After assembly, a servo motor's rotor is balanced by drilling metal away at both ends, and this part provides that metal: up to 10 g mm in any direction at each end. It sits on a steel shaft of 17 x6 (0.045 to 0.056 mm over 17), against the end of a core whose magnets begin 14 mm from the axis, and must not carry their flux from pole to pole. It has to stay tight at 130 °C and 4,500 rpm. The seat reaches 4.5 mm past the core at the rear; at the front it ends after 3 mm, at a collar of 19.5 mm. The stator's bore round it is 35.5 mm. Two go into each motor, 40,000 a year.

Steel here would short the magnets' ends, so the plate is brass, which is also dense and drills cleanly. It is blanked from 3 mm strip, and its bore is then reamed to 17 H7.

Heated, it drops over the shaft and shrinks tight. The least interference is 0.045 − 0.018 = 0.027 mm. Brass outgrows steel by about 0.015 mm on this diameter at 130 °C, so roughly 0.01 remains, and no screw or key is needed.

The outside is 29 mm, well clear of the stator, and leaves a band to drill that is 6 mm wide at the rear and 4.75 mm at the front, outside the collar. A 3 mm hole, 2.5 deep at radius 12, removes 0.15 g, or nearly 2 g mm. It takes a flat-ended drill: an ordinary one has a point 0.9 mm long, which would go 0.4 mm into the core. A group of such holes side by side reaches the 10 g mm.

One edge of the bore is countersunk by 0.4 mm, and goes onto the shaft first.

CAD program (CadQuery, mm):

```python
"""Balance plate. The balancing machine drills its face: each hole of 3 takes 2 g mm, and there is room for 10 g mm in any direction."""

import cadquery as cq

BREAK = 0.4
PLATE_D, PLATE_BORE, PLATE_T = 29, 17, 3

plate = (
    cq.Workplane("XY")
    .circle(PLATE_D / 2)
    .extrude(PLATE_T)
    .faces(">Z")
    .workplane()
    .cskHole(PLATE_BORE, PLATE_BORE + 2 * BREAK, 90)
)

result = plate
```
